A fork carries the robot's right arm at the shoulder. It is split fore and aft; draw the rear half. Datum: shoulder centre, arm hanging.

- Pitch hub, toward the trunk: round-ended T-head 39 mm high and 28 mm fore and aft, 38.5 to 43 mm from the datum, on a 28 mm square neck.
- Shoulder housing, fixed: face 44.4 mm toward the trunk, with a 48.7 mm bore round the hub. In it the pitch bearing's inner ring starts 48.5 mm from the datum.
- Swing servo: rear disc 20 mm across, face 20 mm back, four M3 threads on a 14 mm circle. Its front disc is held likewise by the other half.
- Angle sensor: 24 mm can, base 52 mm back, 8 mm lug upward.
- The arm's round top, radius 37 mm, swings out 100° inside the fork. Beside the servo disc it leaves a recess of radius 22.6 mm.
- A 10 mm locking strip lies over the split, 36.5 mm up, with dovetails 20.5, 29.5 and 38.5 mm toward the trunk. Its web, 10 mm wide and 3 mm thick, lies in the split 34 mm toward the trunk and reaches down to 22 mm above the datum.
- The other half has pilot holes for two 2.9 mm tapping screws: one 27 mm up and 34 mm toward the trunk, through that web, and one 26 mm down and 37.5 mm toward the trunk.

Pitch stalls at 8.3 N m. The servo runs warm. 30 a year.

With the arm raised forwards, the pitch torque reaches it as a couple between the two servo discs, 40 mm apart: 8,300 / 40 = 208 N on this cheek. Four M3 screws share it, in 3.1 mm holes drilled in a jig. That is 52 / (3 × 4.5) = 3.9 MPa in the plastic.

The cheek is round, 22 mm in radius, which leaves 0.6 mm in the arm's recess. Inside, the fork is hollowed to a 38.5 mm sphere, 1.5 mm clear of the arm's top.

Half of the hub's T-slot is cut in the parting face. When the halves meet they trap the hub, so torque passes by shape. Two screws from behind and the dovetailed strip hold the halves together.

A stepped boss carries the sensor in a seat 3 mm deep. Under it, a 21 mm well lets a driver reach the disc's screws before the sensor goes in.

I choose PETG for the warm servo and the steady load. It prints with its parting face down, and with support under the cheek, which starts 20 mm above the bed.

CAD program (CadQuery, mm):

```python
"""Right yoke back.

The origin is the shoulder's centre; X points down the hanging arm and Z to the back.
The left half is drawn, with the trunk toward +Y, and then mirrored, so that the trunk lies toward -Y.
"""

import math
import cadquery as cq

SHOULDER_Y = 174
HOUSING_SEAM = 130
PLAY = 0.15  # round a part in its pocket
GAP = 0.4  # between links that move on each other
BOND = 0.3  # on the diameter of a seat that is glued
LEAD_IN = 0.5
FAR = 300
SHELL_SCREW_D, SHELL_SCREW_HEAD = 2.9, 5.5
SHELL_GRIP = 4.5
HORN_GRIP = 4.5
HORN_HOLE = 3.1  # drilled in a jig: the horn screws drive by their shanks, not by friction
HORN_D = 20
HORN_FACE = 20
HORN_CIRCLE = 14
HORN_PILOT = 6
PITCH_BEARING = (40, 52, 10, 2.2)  # 3808 with two rows
PITCH_HUB = dict(key=28, head=-5.5, neck=-1, journal=4.2)
YOKE_ROWS = [(0.4, 43), (10, 44), (24, 42), (34, 40), (46, 38.5), (58, 35), (68, 31)]  # from the seam, radius
CHEEK_R, HOOD_Y, ARMPIT_Y, BALL_ROOM = 22, 15, 31.6, 38.5
YOKE_BOSSES, SHOULDER_SENSOR_Z = [(43.4, 45), (37, 55)], 52
YOKE_HUB_D, YOKE_EYE = 47, 24
YOKE_SCREWS = [(-27, 34), (26, 37.5)]
KEY_FLOOR, KEY_HALF, KEY_WEB = -36.5, 5, (10, 3)  # the key dovetails the yoke's halves together
KEY_PLAY = 0.25
DOVETAIL, DOVETAILS_Y = (3.4, 5.4, 5), (20.5, 29.5, 38.5)  # at the neck, at the end, long
SENSOR_D = 24
SENSOR_LUG = (3, 8, 6)
ALL = (-FAR, FAR)
YOKE_SEAM = SHOULDER_Y - HOUSING_SEAM


def both(half):
    return -half, half


def slab(x, y, z):
    return cq.Workplane("XY", origin=(x[0], y[0], z[0])).box(x[1] - x[0], y[1] - y[0], z[1] - z[0], centered=False)


def rod_y(d, y):
    return cq.Workplane("ZX", origin=(0, y[0], 0)).circle(d / 2).extrude(y[1] - y[0])


def rod_z(d, z):
    return cq.Workplane("XY", origin=(0, 0, z[0])).circle(d / 2).extrude(z[1] - z[0])


def section(x, radius):
    """A round outline across the yoke, at a distance from the seam."""
    count, points = 24, []
    for k in range(count):
        angle = math.radians(360 * (k + 0.5) / count)
        points.append(cq.Vector(radius * math.cos(angle), YOKE_SEAM - x, radius * math.sin(angle)))
    return cq.Wire.assembleEdges([cq.Edge.makeSpline(points, periodic=True, parameters=list(range(count + 1)))])


def even(rows, count):
    """Rows at even steps, on curves that pass through the given ones and never overshoot them."""
    steps = [math.dist(a, b) for a, b in zip(rows, rows[1:])]
    rates = [[(v - u) / h for u, v in zip(a, b)] for a, b, h in zip(rows, rows[1:], steps)]
    slopes = [rates[0], *([2 * p * q / (p + q) if p * q > 0 else 0 for p, q in zip(a, b)] for a, b in zip(rates, rates[1:])), rates[-1]]
    out = []
    for i in range(count):
        s, k = i * sum(steps) / (count - 1), 0
        while k < len(steps) - 1 and s > steps[k]:
            s, k = s - steps[k], k + 1
        t, h = s / steps[k], steps[k]
        out.append([(1 + 2 * t) * (1 - t) ** 2 * a + t * (1 - t) ** 2 * h * p + t * t * (3 - 2 * t) * b + t * t * (t - 1) * h * q
                    for a, b, p, q in zip(rows[k], rows[k + 1], slopes[k], slopes[k + 1])])
    return out


ball_room = cq.Workplane("XY").sphere(BALL_ROOM).cut(slab(both(CHEEK_R), ALL, (HORN_FACE, FAR)))

# hood, cheek and armpit
outline = (
    cq.Workplane("XY")
    .moveTo(CHEEK_R, 0)
    .lineTo(CHEEK_R, ARMPIT_Y)
    .lineTo(FAR, ARMPIT_Y)
    .lineTo(FAR, FAR)
    .lineTo(-FAR, FAR)
    .lineTo(-FAR, HOOD_Y)
    .lineTo(-CHEEK_R, HOOD_Y)
    .lineTo(-CHEEK_R, 0)
    .threePointArc((0, -CHEEK_R), (CHEEK_R, 0))
    .close()
    .extrude(FAR, both=True)
)

skin = cq.Solid.makeLoft([section(*row) for row in even(YOKE_ROWS, 10)])
yoke = cq.Workplane(obj=skin).intersect(outline).cut(ball_room)
for d, top in YOKE_BOSSES:
    yoke = yoke.union(rod_z(d, (HORN_FACE + 1, top)))
yoke = (
    yoke
    .union(rod_y(PITCH_BEARING[0] + 4, (YOKE_SEAM - 1, YOKE_SEAM + PITCH_HUB["journal"])))
    .union(rod_y(YOKE_HUB_D, (YOKE_SEAM - 1, YOKE_SEAM + PITCH_HUB["journal"] - 1)))
    .intersect(slab(ALL, ALL, (0, FAR)))
)

# T-slot for the hub's square neck and head
key = both(PITCH_HUB["key"] / 2)
head = YOKE_SEAM + PITCH_HUB["head"]
yoke = (
    yoke
    .cut(rod_y(YOKE_EYE, (0, YOKE_SEAM)))
    .cut(slab(key, (head, YOKE_SEAM + PITCH_HUB["journal"] + GAP), key))
    .cut(slab(both(PITCH_BEARING[0] / 2), (head, YOKE_SEAM + PITCH_HUB["neck"]), key))
)

# Holes for the servo's horn, with the sensor's seat on the cheek
horn_holes = cq.Workplane("XY").polarArray(HORN_CIRCLE / 2, 45, 360, 4).circle(HORN_HOLE / 2).extrude(FAR)
seat, boss_z = (SENSOR_D + BOND) / 2, YOKE_BOSSES[-1][1]
sensor_seat = (
    cq.Workplane("XZ")
    .polyline([(0, SHOULDER_SENSOR_Z), (seat, SHOULDER_SENSOR_Z), (seat, boss_z - LEAD_IN),
               (seat + 2 * LEAD_IN, boss_z + LEAD_IN), (0, boss_z + LEAD_IN)])
    .close()
    .revolve(360, (0, 0), (0, 1))
)
yoke = (
    yoke
    .cut(rod_z(HORN_PILOT + 0.2, ALL))
    .cut(rod_z(HORN_D + 1, (HORN_FACE + HORN_GRIP, FAR)))
    .cut(horn_holes)
    .cut(sensor_seat)
    .cut(slab((-CHEEK_R + 2, 0), both(SENSOR_LUG[1] / 2 + PLAY), (SHOULDER_SENSOR_Z, FAR)))
    .cut(slab((CHEEK_R / 2, FAR), (0, ARMPIT_Y), both(HORN_FACE)))
)

# At each seat a counterbore, and a clearance hole through the grip
sunk = 60
yoke = (
    yoke
    .copyWorkplane(cq.Workplane("XY", origin=(0, 0, SHELL_GRIP + sunk)))
    .pushPoints(YOKE_SCREWS)
    .cboreHole(SHELL_SCREW_D + GAP, SHELL_SCREW_HEAD + 0.7, sunk)
)

# A strip with dovetails on the yoke's crest, and a web that the upper yoke screw passes through
key_plane = cq.Workplane("YZ", origin=(KEY_FLOOR, 0, 0))
yoke = yoke.cut(key_plane.rect(FAR, 2 * (KEY_HALF + KEY_PLAY)).extrude(-FAR))
neck, end, long = DOVETAIL
for at_y in DOVETAILS_Y:
    tail = [(neck / 2 + KEY_PLAY, KEY_HALF), (end / 2 + KEY_PLAY, KEY_HALF + long + KEY_PLAY)]
    corners = [(at_y + u, v) for u, v in tail] + [(at_y - u, v) for u, v in tail[::-1]]
    yoke = yoke.cut(key_plane.polyline(corners).close().extrude(-FAR))
x, y = YOKE_SCREWS[0]
half = KEY_WEB[0] / 2 + KEY_PLAY
yoke = yoke.cut(slab((KEY_FLOOR, x + half), (y - half, y + half), both(KEY_WEB[1] / 2)))

result = yoke.mirror("XZ")
```
